We need 200 a year of the lid that closes a flat joint motor, holds the shaft's outer bearing and carries a brake; heights count outward from the motor housing's end face, whose bore is 70.05 mm and whose outside is 85 mm. The bearing, 21 × 5 mm, starts at −4.5 mm; the windings, 53.6 to 65 mm across, end at −1.5 mm with a flat encoder cable over them; the encoder's reader, a ring of 26.1 to 44 mm, is glued with its top at −1 mm; and the brake, 56 mm across and 1.3 N m, seats at +2 mm with three M3 screws on a 48 mm circle from 90°. Eight M3 screws from 22.5° and four from 45° pass on a 76 mm circle, a 3 mm dowel stands on it at 180°, and the motor's leads leave at 270°.

What matters is that the bearing runs true to the housing's bore. I turn the lid from 7075-T6 bar and cut the 70.01 mm pilot and the 21.02 mm bearing seat in one chucking. The bearing is bonded where the shaft puts it, so the seat is 5.3 mm deep and leaves 0.3 mm of float. An 18 mm opening lets the shaft through to the brake.

The flange is 2 mm thick and 85 mm across, flush with the housing. Inside, the lid is hollowed from a 26 mm boss out to 67 mm. A 3 mm web stays behind the reader and gives the brake's M3 screws their thread. Over the windings the web thins to 2 mm, which keeps 1.5 mm free for the flat cable.

A 9 mm notch through the pilot lets the leads out at 270°. The single dowel hole means that the lid goes on only one way.

CAD program (CadQuery, mm):

```python
"""Motor cap. z runs outward; the housing's end face, the brief's zero, lies at z = 61.5 (MOTOR_TOP)."""

import math
import cadquery as cq

CLEAR = {3: 3.4, 4: 4.5, 5: 5.5, 6: 6.6, 8: 9}
PIN_FREE = 0.02
SPLINE_D = 85
STATOR_D = 70
STATOR_BORE = 51
WINDING_ROOM_D = 67
MOTOR_TOP, CAP_Z0, CAP_Z1, CAP_BOSS_D, MOTOR_BORE = 61.5, 60.5, 63.5, 26, STATOR_D + 0.05
BALL_D = 21
BALL_W = 5
BALL_LIP_D = 18
BALL_ZS = (38, 57)
BALL_SEAT, BALL_FLOAT = BALL_D + 0.02, 0.3  # room for the retaining compound; the upper bearing is bonded where the shaft puts it
LEAD_NOTCH_W = 9
CLOCK_D = 3


def polar(r, angle):
    return r * math.cos(math.radians(angle)), r * math.sin(math.radians(angle))


def circle_of(d, count, start=0.0):
    return [polar(d / 2, start + 360 * k / count) for k in range(count)]


TIE_SCREWS = circle_of(76, 8, 22.5)
COVER_SCREWS = circle_of(76, 4, 45)
BRAKE_SCREWS = circle_of(48, 3, 90)
CAP_DOWEL = (-38, 0)


def turn(profile):
    """Revolves (diameter, z) points about z."""
    return cq.Workplane("XZ").polyline([(d / 2, z) for d, z in profile]).close().revolve(360, (0, 0, 0), (0, 1, 0))


def ring(bore, d, z0, z1):
    return cq.Workplane("XY", origin=(0, 0, z0)).circle(d / 2).circle(bore / 2).extrude(z1 - z0)


def lead_notch(z0, z1):
    return cq.Workplane("XY", origin=(0, -SPLINE_D, z0)).box(
        LEAD_NOTCH_W, SPLINE_D - STATOR_BORE / 2 - 2, z1 - z0, centered=(True, False, False)
    )


def motor_cap_profile():
    seat, spigot = BALL_ZS[1], MOTOR_BORE - 0.04  # g6 in H7
    return [(BALL_D + 0.6, seat), (spigot - 0.8, seat), (spigot, seat + 0.4), (spigot, MOTOR_TOP), (SPLINE_D, MOTOR_TOP), (SPLINE_D, CAP_Z1 - 0.3), (SPLINE_D - 0.6, CAP_Z1),
            (BALL_LIP_D, CAP_Z1), (BALL_LIP_D, seat + BALL_W + BALL_FLOAT), (BALL_SEAT, seat + BALL_W + BALL_FLOAT), (BALL_SEAT, seat + 0.3)]


cap = (
    turn(motor_cap_profile())
    .cut(ring(CAP_BOSS_D, WINDING_ROOM_D, BALL_ZS[1], CAP_Z0))
    .cut(ring(STATOR_BORE + 1, WINDING_ROOM_D, CAP_Z0, MOTOR_TOP))  # 1.5 over the windings, for the encoder's flat cable
    .cut(lead_notch(BALL_ZS[1], MOTOR_TOP))
    .faces(">Z").workplane(origin=(0, 0, CAP_Z1))
    .pushPoints(TIE_SCREWS + COVER_SCREWS).hole(CLEAR[3])
    .pushPoints([CAP_DOWEL]).hole(CLOCK_D + PIN_FREE)
    .pushPoints(BRAKE_SCREWS).hole(3)
)

result = cap
```
